- Lies inside the floor of a prosthetic leg's socket and joins the plastic shell to a metal anchor beneath.
- Datum: the centre of the anchor's threaded bore.
- Shell floor: flat, 6 mm thick, plastic that creeps under pressure. The flat room on it is an oval, a little fuller than an ellipse, of 113 x 86 mm, centred at (6, -5.5). From its edge the floor curves up to the wall with a 4 mm radius.
- Anchor, under the shell: four countersunk M6 x 16 screws come up through its 5.5 mm plate, at x = -28 and 40 with y = -23.5 and 12.5.
- The anchor has a 3 mm slit from its bore to its edge, toward -y. An M5 screw closes it to clamp an adapter, and must still do so with everything mounted.
- Above: an M8 button, 10 mm long below its shoulder, at (0, 0), holds down a flexible inner socket.
- Loads: 2.9 kN down; 140 N m of bending.
- Quantity: 200 a year. Sweat may reach it.

The screws must stay tight although plastic lies between the metal parts. So the plate has four 12 mm bosses, 6 mm long, that pass through the shell's floor and land on the anchor. A fifth, in the middle, gives the button's M8 thread its length.

- **Threads.** Plate and boss together give 11 mm of thread. The M6 screws reach 10.5 mm into it, so they don't stand out above.
- **Screw load.** Across the narrow spacing, 140 N m / (2 x 36 mm) = 1.9 kN in each of two screws.
- **Outline.** A slot shape, 111 x 84 mm, covers most of the floor. It has 1 mm to spare at its ends and at the middle of its sides, but between them it reaches up to 0.6 mm past the flat. The 0.5 mm chamfer under its edge leaves 0.1 mm of that on the curve, which has risen only 0.1² / (2 x 4) = 0.001 mm there, so the plate still lies flat. Even with holes, bosses and slit taken off its 7,800 mm², 2.9 kN is under 0.5 MPa.
- **Slit.** A rigid plate would hold the anchor open, so this one is slit too, 3 mm wide, toward -y. It runs at x = 9, to pass the middle boss by 1.5 mm. It ends in a 16 mm hole that leaves an 8.5 mm hinge.

I mill it from aluminium 7075 plate: bosses, outline, threads and slit from below, then the top. The 5 mm plate keeps the stack low. The aluminium stays bare, so how it stands sweat is to be tested.

The part in FreeCAD (millimetres):

```python
"""Distal plate."""

import FreeCAD as App
import Part
from FreeCAD import Vector

SIDES = (-1, 1)
COLLAR_SLIT = 3
SHELL_T = 6
DISTAL_L, DISTAL_W, DISTAL_T, DISTAL_AT, DISTAL_CHAMFER, DISTAL_BOSS_D = 111, 84, 5, (6, -5.5), 0.5, 12
DISTAL_HOLES = [(DISTAL_AT[0] + x * 34, DISTAL_AT[1] + y * 18) for x in SIDES for y in SIDES]
DISTAL_BOSSES = [*DISTAL_HOLES, (0, 0)]
DISTAL_KEYHOLE, DISTAL_KEYHOLE_D = (9, 20), 16  # the slit passes the middle boss, and ends in a hole that leaves a hinge over the anchor's
BUTTON_THREAD = 8


def distal_outline():
    x, y = DISTAL_AT
    r = DISTAL_W / 2
    half = DISTAL_L / 2 - r
    a, b = Vector(x - half, y - r, 0), Vector(x + half, y - r, 0)
    c, d = Vector(x + half, y + r, 0), Vector(x - half, y + r, 0)
    edges = [
        Part.LineSegment(a, b).toShape(),
        Part.Arc(b, Vector(x + half + r, y, 0), c).toShape(),
        Part.LineSegment(c, d).toShape(),
        Part.Arc(d, Vector(x - half - r, y, 0), a).toShape(),
    ]
    return Part.Face(Part.Wire(edges))


def hole(at, diameter):
    return Part.makeCylinder(diameter / 2, SHELL_T + DISTAL_T + 2, Vector(at[0], at[1], -SHELL_T - 1))


plate = distal_outline().extrude(Vector(0, 0, DISTAL_T))
plate = plate.makeChamfer(DISTAL_CHAMFER, [e for e in plate.Edges if e.BoundBox.ZMax < 0.01])
bosses = [Part.makeCylinder(DISTAL_BOSS_D / 2, SHELL_T, Vector(x, y, -SHELL_T)) for x, y in DISTAL_BOSSES]
plate = plate.multiFuse(bosses).removeSplitter()

cuts = [hole(at, 6) for at in DISTAL_HOLES]
cuts.append(hole((0, 0), BUTTON_THREAD))
for tool in cuts:
    plate = plate.cut(tool)

plate = plate.cut(hole(DISTAL_KEYHOLE, DISTAL_KEYHOLE_D))
slit = Part.makeBox(
    COLLAR_SLIT, DISTAL_W, DISTAL_T,
    Vector(DISTAL_KEYHOLE[0] - COLLAR_SLIT / 2, DISTAL_KEYHOLE[1] - DISTAL_W, 0),
)
plate = plate.cut(slit)

result = plate.removeSplitter()
Part.show(result)
```
